On our robot a light arm is held to the front of the mast by two bolts only 25 mm apart. If they slip, its far end drops. I want a very light brace from the mast down to the arm. Datum: the mast's centre line at the arm's axis, x to the right. The mast's front face is 45 mm wide and free up to 390 mm above the arm. The arm is a 20 mm square tube, its corners rounded to 2 mm, lying against that face, so its own front is 20 mm further forward; it runs to x = 390. Someone may pull its end down with 20 N. The brace must be non-magnetic, because a compass sits at the arm's end, and it must need no holes in either tube. Indoor use. 20 a year.

The brace only ever pulls, so a strip of film is enough. I use 0.5 mm PET: non-magnetic, a few grams, cut flat and folded warm over a form. It sticks to the mast and to the arm, and hooks round the arm, so neither tube is drilled.

The foot is 40 mm wide, about 127 mm out along the arm. It runs down the arm's front and turns 17 mm under it. From there the film slants up and back and meets the mast's face 219 mm above the arm's axis, ending at 264 mm.

With 20 N at the end, the foot must lift 20 x 390 / 127 = 61 N, which is 69 N along the slope. At its narrowest the strip is about 17 mm wide: 69 / 8.5 = 8 MPa, far below what PET bears. The bond on the mast has about 800 mm² and sees 0.09 MPa. The foot must be stuck on as well: the bare fold would open under 61 N, and the slant also pulls the foot toward the mast with 32 N. On the flat of the arm's front alone the bond has 40 x 16 = 640 mm² and sees 0.11 MPa. A small triangular window is cut near the foot.

The model, in CadQuery:

```python
"""Stay. White film, stuck on the mast and on the boom (the arm), and turned under the boom.

The origin is not the brief's datum: the mast's centre line lies at x = -177.5, the arm's axis at z = 751
and the mast's front face at y = 25. The front is -y, and z points up.
"""

import cadquery as cq

HALF = 200  # half width of the folded sheet, before the outline is cut from it
MAST_Y = 25
BOOM = 20
BOOM_Z = 751
TUBE_R = 2
STAY_T, STAY_TOP, STAY_KNEE, STAY_BEND = 0.5, 1015, 975, 10
STAY_OUTLINE = [(-194, STAY_TOP), (-160, 965), (-129, 897), (-79, 768), (-70, 756), (-70, 735), (-30, 735), (-30, 756), (-24, 768), (-62, 820), (-108, 897), (-146, 975), (-174, STAY_TOP)]
STAY_WINDOW = [(-46, 779), (-41, 769), (-34, 769)]


def beside(points, t):
    """The line that runs t to the left of the points."""
    p = [cq.Vector(*q) for q in points]
    n = [cq.Vector(a.y - b.y, b.x - a.x).normalized() for a, b in zip(p, p[1:])]
    far = [p[0] + n[0] * t, *(q + (a + b) * (t / (1 + a.dot(b))) for q, a, b in zip(p[1:], n, n[1:])), p[-1] + n[-1] * t]
    return [(q.x, q.y) for q in far]


def folded(points, t, r):
    """Section of a folded sheet: one face runs through the points, the film lies to their left, r holds the inside radii."""
    far = beside(points, t)
    section = cq.Sketch().polygon([*points, *far[::-1], points[0]])
    for k, inside in enumerate(r, start=1):
        a, b, c = (cq.Vector(*q) for q in points[k - 1:k + 2])
        inward = (b - a).cross(c - b).z > 0
        for corner, radius in ((points[k], inside + t * inward), (far[k], inside + t * (not inward))):
            section = section.vertices(cq.selectors.NearestToPointSelector((*corner, 0))).fillet(radius).reset()
    return section


front, under = MAST_Y - BOOM, BOOM_Z - BOOM / 2
line = [(MAST_Y - 3, under), (front, under), (front, BOOM_Z + BOOM / 2 + 1), (MAST_Y, STAY_KNEE - 5), (MAST_Y, STAY_TOP)]
outline = (
    cq.Workplane("XZ")
    .polyline(STAY_OUTLINE)
    .close()
    .polyline(STAY_WINDOW)
    .close()
    .extrude(-2 * MAST_Y)
)
stay = (
    cq.Workplane("YZ")
    .placeSketch(folded(line, STAY_T, (TUBE_R, STAY_BEND, STAY_BEND)))
    .extrude(HALF, both=True)
    .intersect(outline)
)

result = stay
```
